In a micro servo's gear train this gear takes the drive from the motor's pinion and passes it, slower, to the next wheel. Z is from the boss that it stands on.

- Axle: fixed steel pin, Ø0.8 mm. The lower boss is Ø1.2; an upper boss, Ø1.5, faces down at Z 1.55.
- Driver: 9 teeth, module 0.2, shift +0.4, tip Ø2.32, Z 0.5 to 1.7, axis 3.1 mm away, backlash 0.04.
- Driven wheel: 32 teeth, module 0.2, shift -0.5, tip Ø6.6, Z 0.05 to 0.65, axis 4.0 mm away, backlash 0.03.
- All teeth have a 20° pressure angle.
- At 4.8 V it runs at up to 9,800 rpm both ways, greased, and carries 0.83 mN·m at stall. Friction matters, as the motor has no torque to spare.
- Make 200,000 a year.

The driven wheel lies low and the driver high, so this gear hangs with its pinion down and its wheel on top. The centres give the teeth: 31 - 9 = 22 on the wheel, 40 - 32 = 8 on the pinion.

The wheel is 0.6 mm thick and clears the driven wheel below by 0.25 mm. The pinion is 0.85 mm long and reaches right across its mate. Together they are 1.45 mm high in a 1.55 mm gap.

The bore is 0.84 mm. That 0.04 mm of play costs a little backlash, but a tight bore could stop the motor. Between bore and pinion roots only 0.23 mm remains. The pin backs this rim, and PA6 flows well into it.

Three gates feed the wheel's flat face, each in a well 0.2 mm deep. The wells start 0.87 mm from the axis, outside the upper boss, so no stub rubs on it.

CAD program (CadQuery, mm):

```python
"""First gear, drawn upside down: z = 0 is the wheel's flat face, which lies on top at Z 1.5 in the servo, and the pinion points up."""

import cadquery as cq
from math import acos, cos, degrees, hypot, radians, sin, sqrt, tan

END_PLAY = 0.05
FAST_RUN_PLAY = 0.04  # on the axles of the two fast gears, which have no torque to spare for a tight bore
STAGES = [
    (9, 22, 0.2, 0.4, 2.32, 4.64, 0.6, 0.04),
    (8, 32, 0.2, 0.5, 2.14, 6.6, 0.6, 0.03),
    (9, 33, 0.2, 0.4, 2.34, 6.8, 1, 0.02),
    (8, 20, 0.3, 0.3, 3.17, 6.3, 1.6, 0.02),
    (8, 20, 0.3, 0.2, 3.15, 6.32, 2.9, 0.01),
]
PINION_TEETH, WHEEL_TEETH, MODULE, SHIFT, PINION_TIP_D, WHEEL_TIP_D, FACE, BACKLASH = zip(*STAGES)
CENTRES = [module * (pinion + wheel) / 2 for pinion, wheel, module, *_ in STAGES]
PRESSURE_ANGLE = 20
TIP_CLEARANCE = 0.25  # in modules
GATES, GATE_INSET, GATE_WELL_D, GATE_WELL = 3, 1.1, 0.7, 0.2  # wells for the gate stubs, so far inside each wheel's tips
LOW_WHEEL_Z, WHEEL_GAP = 11.75, 0.25
WHEEL_Z = [LOW_WHEEL_Z + FACE[1] + WHEEL_GAP] + [LOW_WHEEL_Z + sum(FACE[1:n]) + (n - 1) * WHEEL_GAP for n in range(1, len(STAGES))]
GEAR_FOOT = [LOW_WHEEL_Z, *WHEEL_Z[1:4]]
GEAR_TOP = [WHEEL_Z[0] + FACE[0], WHEEL_Z[3] - END_PLAY, WHEEL_Z[4] - END_PLAY, WHEEL_Z[4] + FACE[4]]
PIN_D = 0.8
PIN_CHAMFER = 0.1


def polar(radius, angle):
    return radius * cos(radians(angle)), radius * sin(radians(angle))


def half_tooth(stage, teeth, shift, r):
    """Half the angle that an involute tooth fills at radius r."""
    pitch_r, pressure = teeth * MODULE[stage] / 2, radians(PRESSURE_ANGLE)
    thickness = MODULE[stage] * (radians(90) + 2 * shift * tan(pressure)) - BACKLASH[stage] / 2
    roll = acos(pitch_r * cos(pressure) / r)
    return degrees(thickness / (2 * pitch_r) + tan(pressure) - pressure - tan(roll) + roll)


def tooth_plan(stage, teeth, shift, tip_r, mate_teeth, mate_r):
    """Involute spur gear with one tooth on +X; under the working flank it follows the path of the mate's tip, and ends in a round root."""
    centres, pressure, step, ratio = CENTRES[stage], radians(PRESSURE_ANGLE), 360 / teeth, mate_teeth / teeth
    base_r = teeth * MODULE[stage] / 2 * cos(pressure)
    start_r = hypot(base_r, centres * sin(pressure) - sqrt(mate_r ** 2 - (base_r * ratio) ** 2))
    deep_r = centres - mate_r
    root_r = deep_r - TIP_CLEARANCE * MODULE[stage]

    def root_point(share):
        r = deep_r + share * (start_r - deep_r)
        here, there = (acos((centres ** 2 + a ** 2 - b ** 2) / (2 * centres * a)) for a, b in ((r, mate_r), (mate_r, r)))
        swept = degrees(abs(here - there * ratio) + BACKLASH[stage] / (2 * r)) + ratio * half_tooth(stage, mate_teeth, -shift, mate_r)
        return r, step / 2 - swept

    flank = [start_r + (tip_r - start_r) * (n / 4) ** 2 for n in range(5)]
    points = [root_point(0.3), root_point(0.6), *[(r, half_tooth(stage, teeth, shift, r)) for r in flank]]
    tooth = [*[(r, -angle) for r, angle in points], (tip_r, 0), *reversed(points), (root_r, step / 2)]
    outline = [polar(r, k * step + angle) for k in range(teeth) for r, angle in tooth]

    plan = cq.Workplane("XY").moveTo(*outline[0])
    for middle, end in zip(outline[1::2], outline[2::2] + outline[:1]):
        plan = plan.threePointArc(middle, end)
    return plan.close()


def wheel_plan(stage):
    return tooth_plan(stage, WHEEL_TEETH[stage], -SHIFT[stage], WHEEL_TIP_D[stage] / 2, PINION_TEETH[stage], PINION_TIP_D[stage] / 2)


def pinion_plan(stage):
    return tooth_plan(stage, PINION_TEETH[stage], SHIFT[stage], PINION_TIP_D[stage] / 2, WHEEL_TEETH[stage], WHEEL_TIP_D[stage] / 2)


def gate_spots(stage):
    """Where a wheel is gated: in a ring outside the face that it runs on."""
    return [polar(WHEEL_TIP_D[stage] / 2 - GATE_INSET, 360 * k / GATES) for k in range(GATES)]


stage = 0
bore_d = PIN_D + FAST_RUN_PLAY

pinion = pinion_plan(stage + 1).extrude(GEAR_TOP[stage] - GEAR_FOOT[stage] - FACE[stage]).translate((0, 0, FACE[stage]))
wells = cq.Workplane("XY").pushPoints(gate_spots(stage)).circle(GATE_WELL_D / 2).extrude(GATE_WELL)

gear = (
    wheel_plan(stage)
    .extrude(FACE[stage])
    .union(pinion)
    .cut(wells)
    .faces(">Z")
    .workplane(origin=(0, 0, 0))
    .hole(bore_d)
    .edges(cq.selectors.NearestToPointSelector((0, 0, 0)))
    .chamfer(PIN_CHAMFER)
)

result = gear
```
